This link turns between a robot's shoulder cheeks and carries its upper arm. Datum: shoulder axis and mid-plane; x forward, y left, z up, in mm.

The cheeks stand at y 67 and −68; the round lower part turns inside R92. On the left, a reducer Ø170 starts at y 16 (twelve M6 on Ø158), with its shaft bearing 15×32×9 behind it and a seal 135×172×10 ending at y 65. On the right, a bearing 80×100×10 ends at y −65.

The arm stands on z 110: M8 at (±58, ±53), 6 mm pins at x −65 and 59. A stop bar on the left face takes M10 at radius 102, at 66° and 127°. A cable bracket faces right at y 0: M4 at x 21, z ±7. Gauge pin, right: 6 mm, x 0, z 58. User's M5, both sides: x −71, z 104.

Cables enter through the right bearing and rise into the arm. Peak torque 802 N m. 500 a year.

The hub has to hold a large reducer on one side, let cables in on the other and pass them upward. That makes a hollow drum, which I sand cast in A356 and mill from left, right and top.

A wall across the drum separates grease from cables. It is 15 mm thick round the shaft bearing, whose seat leaves 5 mm behind it, and 20 mm at the reducer's screws, so their threads end in solid metal. The drum's own wall is 7 to 8 mm round the cables and 4 to 5 mm round the reducer, but only 3 mm round the seal. Its faces lie at y ±65, 2 mm clear of the left cheek and 3 mm of the right, and its radius of 89 grows to about 90 at the parting, still inside R92.

The reducer, its bearing and the seal share one axis and are bored from the left in one stack. On the right, the cable room opens through the bearing and leaves by a window of 92 by 41 mm in the top face. At peak torque two M8 screws share 802 / 0.116 = 6.9 kN. The user's threads sit in an ear at the rear, under the seam.

The part in CadQuery (millimetres):

```python
"""Arm hub."""

import math
import cadquery as cq


def polar(r, angle, at=(0, 0)):
    return at[0] + r * math.cos(math.radians(angle)), at[1] + r * math.sin(math.radians(angle))


def ring(d, count, start=0):
    return [polar(d / 2, start + 360 * k / count) for k in range(count)]


def four(a, b):
    return [(i * a, j * b) for i, j in ((1, 1), (-1, 1), (-1, -1), (1, -1))]


def grown(outline, by):
    return [(a, b, r + by) for a, b, r in outline]


def oblong(a0, a1, b0, b1, r):
    return [(a1 - r, b0 + r, r), (a1 - r, b1 - r, r), (a0 + r, b1 - r, r), (a0 + r, b0 + r, r)]


def arcs(outline):
    """Each circle's share of an outline: its start, middle and end."""
    def normal(p, q):
        return math.degrees(math.atan2(q[1] - p[1], q[0] - p[0]) - math.acos((p[2] - q[2]) / math.dist(p[:2], q[:2])))

    shares = []
    for before, circle, after in zip(outline[-1:] + outline[:-1], outline, outline[1:] + outline[:1]):
        start, end = normal(before, circle), normal(circle, after)
        sweep = (end - start) % 360
        shares.append([polar(circle[2], start + sweep * k / 2, circle) for k in range(3)])
    return shares


DRAFT = 1.2
LEAN = math.tan(math.radians(DRAFT))
STOCK = 3  # left on cast faces that are machined
PRINT = 22  # a core runs this far into the mould
LEAD = 0.5  # lead-in chamfer
DRILL_POINT = 140
PITCH = {4: 0.7, 5: 0.8, 6: 1, 8: 1.25, 10: 1.5}
REDUCER_OUTSIDE, REDUCER_LENGTH = 170, 51
HAT_CIRCLE, HAT_SCREWS = 158, 12
BEARINGS = {"6002": (32, 9), "6816": (100, 10)}  # outside, width
J2_OUTPUT_SEAL = (172, 10)
BRACKET_SCREWS = [(0, -7), (0, 7)]
HUB_HALF = 65
CHEEK_IN = HUB_HALF + 2
DRUM_R = 89
J2_ZERO, J2_ZERO_PIN = (0, 58), 6  # at zero a gauge pin goes through the right cheek into the hub
HUB_TOP, HUB_NECK, HUB_EDGE = 110, (-2, 150, 61.5), 8  # the seam, the circle toward which the flanks run, and the radius of the right edge as cast
HUB_BAND, HUB_EAR, HUB_EAR_HOLE = 96, 77, (-71, 104)  # a band runs under the seam from this height, and ends at the rear in an ear for the user's bracket
J2_HAT = CHEEK_IN - REDUCER_LENGTH
ARM_BOLTS = four(58, 53)
ARM_DOWELS = [(-65, 0), (59, 0)]
HUB_PAD = (21, 0)  # of the cable bracket, which stands in view through the right bearing


def draw(workplane, outline):
    """Draws an outline: circles (a, b, r), joined by their tangents."""
    shares = arcs(outline)
    workplane = workplane.moveTo(*shares[-1][2])
    for start, middle, end in shares:
        workplane = workplane.lineTo(*start).threePointArc(middle, end)
    return workplane.close()


def drafted(outline, half):
    """A body across a link, drafted both ways from the parting at y = 0."""
    wires = [
        draw(cq.Workplane("XZ", origin=(0, y, 0)), grown(outline, growth)).val()
        for y, growth in ((-half, 0), (0, half * LEAN), (half, 0))
    ]
    return cq.Workplane(obj=cq.Solid.makeLoft(wires, True))


def turned(plane, profile):
    """A body of revolution about the plane's vertical axis."""
    return cq.Workplane(plane).polyline(profile).close().revolve(360, (0, 0, 0), (0, 1, 0))


def seat(mouth, floor, d):
    """A round seat about y, bored from its mouth down to its floor, with a lead-in."""
    r = d / 2
    lead = math.copysign(LEAD, mouth - floor)
    return turned("XY", [(0, floor), (r, floor), (r, mouth - lead), (r + LEAD, mouth), (0, mouth)])


def holes(workplane, points, d, depth, kind):
    """A pattern of tapped or reamed holes; a negative depth runs against the workplane's normal."""
    way, depth = math.copysign(1, depth), abs(depth)
    if kind == "tap":
        drill, drill_depth = d - PITCH[d], depth + 2.5 * PITCH[d]
    else:
        drill, drill_depth = d - 0.2, depth + 1
    tip = drill_depth + drill / 2 / math.tan(math.radians(DRILL_POINT / 2))
    profile = [(0, tip), (drill / 2, drill_depth), (drill / 2, depth), (d / 2, depth), (d / 2, -0.5), (0, -0.5)]
    hole = turned("XZ", [(r, way * z) for r, z in profile]).val()
    return workplane.pushPoints(points).eachpoint(lambda at: hole.moved(at), True)


# skin, with its left, right and top faces milled
skin = (
    drafted([(0, 0, DRUM_R), HUB_NECK], HUB_HALF + STOCK)
    .faces("<Y").edges().fillet(HUB_EDGE)
    .union(drafted(oblong(-HUB_EAR, -50, HUB_BAND, HUB_TOP + STOCK + 9, 2), HUB_HALF + STOCK - 0.5))
    .intersect(
        cq.Workplane("XY", origin=(0, 0, -100))
        .box(200, 2 * HUB_HALF, HUB_TOP + 100, centered=(True, True, False))
    )
)

# room inside
wall, back = HUB_HALF - BEARINGS["6816"][1] - 3, J2_HAT - 15
room = turned("XY", [
    (0, -wall), (60, -wall), (66, -wall - 5),
    (DRUM_R - 11, -wall - 5), (DRUM_R - 7, -wall - 1),
    (DRUM_R - 7, back - 9), (DRUM_R - 11, back - 5),
    (68, back - 5), (60, back + 5), (30, back + 5), (24, back), (0, back),
])
pad = draw(cq.Workplane("XZ").center(*HUB_PAD), oblong(-8, 8, -14, 14, 4)).extrude(-J2_HAT)
window = draw(cq.Workplane("XY", origin=(0, 0, 40)), oblong(-46, 46, -wall + 4, back - 8, 12)).extrude(HUB_TOP + 9 - 40)
mouth_r = BEARINGS["6816"][0] / 2 - STOCK - 0.6
mouth_length = HUB_HALF + PRINT - (wall - 2)
mouth = cq.Workplane(obj=cq.Solid.makeCone(
    mouth_r + mouth_length * LEAN, mouth_r, mouth_length, cq.Vector(0, -(wall - 2), 0), cq.Vector(0, -1, 0)
))
room = room.cut(pad).union(window).union(mouth)

hub = skin.cut(room)

left = cq.Workplane("XZ", origin=(0, HUB_HALF, 0))
right = cq.Workplane("XZ", origin=(0, -HUB_HALF, 0))
top = cq.Workplane("XY", origin=(0, 0, HUB_TOP))

# left side: output seal, flexspline, input bearing and its relief
seal_floor = HUB_HALF - J2_OUTPUT_SEAL[1]
bearing_floor = J2_HAT - BEARINGS["6002"][1]
hub = (
    hub.cut(seat(HUB_HALF, seal_floor, J2_OUTPUT_SEAL[0]))
    .cut(seat(seal_floor, J2_HAT, REDUCER_OUTSIDE))
    .cut(seat(J2_HAT, bearing_floor, BEARINGS["6002"][0]))
    .cut(cq.Workplane("XZ", origin=(0, J2_HAT, 0)).circle(27 / 2).extrude(J2_HAT - bearing_floor + 1))
)
# flexspline, stop
hub = hub.cut(holes(cq.Workplane("XZ", origin=(0, J2_HAT, 0)), ring(HAT_CIRCLE, HAT_SCREWS, 180 / HAT_SCREWS), 6, 11, "tap"))
hub = hub.cut(holes(left, [polar(102, 66), polar(102, 127)], 10, 19, "tap"))

# band
hub = hub.cut(
    cq.Workplane("XY", origin=(0, -(HUB_HALF - 0.8) - 7, HUB_BAND))
    .box(200, 7, 29, centered=(True, False, False))
)
# user's bracket
hub = hub.cut(holes(left, [HUB_EAR_HOLE], 5, 8, "tap"))
hub = hub.cut(holes(right, [HUB_EAR_HOLE], 5, -8, "tap"))

# support bearing
hub = hub.cut(seat(-HUB_HALF, -(HUB_HALF - BEARINGS["6816"][1]), BEARINGS["6816"][0]))
# cable bracket, zero pin
hub = hub.cut(holes(cq.Workplane("XZ").center(*HUB_PAD), BRACKET_SCREWS, 4, -8, "tap"))
hub = hub.cut(holes(right, [J2_ZERO], J2_ZERO_PIN, -7, "ream"))

# upper arm, dowels
hub = hub.cut(holes(top, ARM_BOLTS, 8, -15, "tap"))
hub = hub.cut(holes(top, ARM_DOWELS, 6, -9, "ream"))

result = hub
```
